- Closes the top of a vacuum housing with two chambers, and comes off for service.
- Datum: the front left corner of the housing's top face, which is 178 mm wide and 521 mm long.
- M5 threads: 6 and 172 mm across; 40, 187, 334 and 481 mm back.
- A 3 mm rubber cord lies in a groove in the housing and stands 0.6 mm proud. It encloses 148 × 493 mm.
- The larger chamber's opening is 138 × 356 mm. A 12 mm wall, level with the top face, parts the chambers, which are at different pressures. Little gas may pass over it.
- Another housing is bolted to the rear end, its top roughly level.
- The part slides in from the front, lifted 8 mm, under a cabinet edge 24 mm above the top face.
- Air presses on it with 0.1 N/mm².
- The whole instrument may weigh 250 kg. 150 are made a year.

Air presses the lid down with 0.1 × 148 × 493 = 7,300 N, so the screws only have to squeeze the cord before pumping starts.

What matters is stiffness. Across the 138 mm chamber a 12 mm plate is stressed to 0.75 × 0.1 × (138 / 12)² = 10 MPa and sags about 0.04 mm. At 6 mm it would sag eight times as far. With 8 mm of lift, 12 mm also passes under the cabinet's edge with 4 mm left.

The underside is one plain milled face. It seals on the cord and rests on the wall between the chambers, so little gas crosses there. The groove is in the housing, which leaves the lid with nothing but eight 5.5 mm holes.

Aluminium 6061-T6 makes it 3.0 kg; stainless steel would be nearly 9 kg.

The lid is 520 mm long, 1 mm short of its housing. The holes let it shift only 0.25 mm, so it can't ride up on the next housing and lift off its seal.

The model, in CadQuery:

```python
"""Analyser lid. x = 0 lies 86 mm right of the datum corner; z = 0 is the underside."""

import cadquery as cq

HOUSING_X = (-86, 92)
HOUSING_LONG = 521
LID_SCREWS = [(x, y) for x in (-80, 86) for y in (40, 187, 334, 481)]

result = (
    cq.Workplane("XY")
    .box(HOUSING_X[1] - HOUSING_X[0], HOUSING_LONG - 1, 12, centered=False)
    .translate((HOUSING_X[0], 0, 0))
    .cut(cq.Workplane("XY").pushPoints(LID_SCREWS).circle(5.5 / 2).extrude(12))
)
```
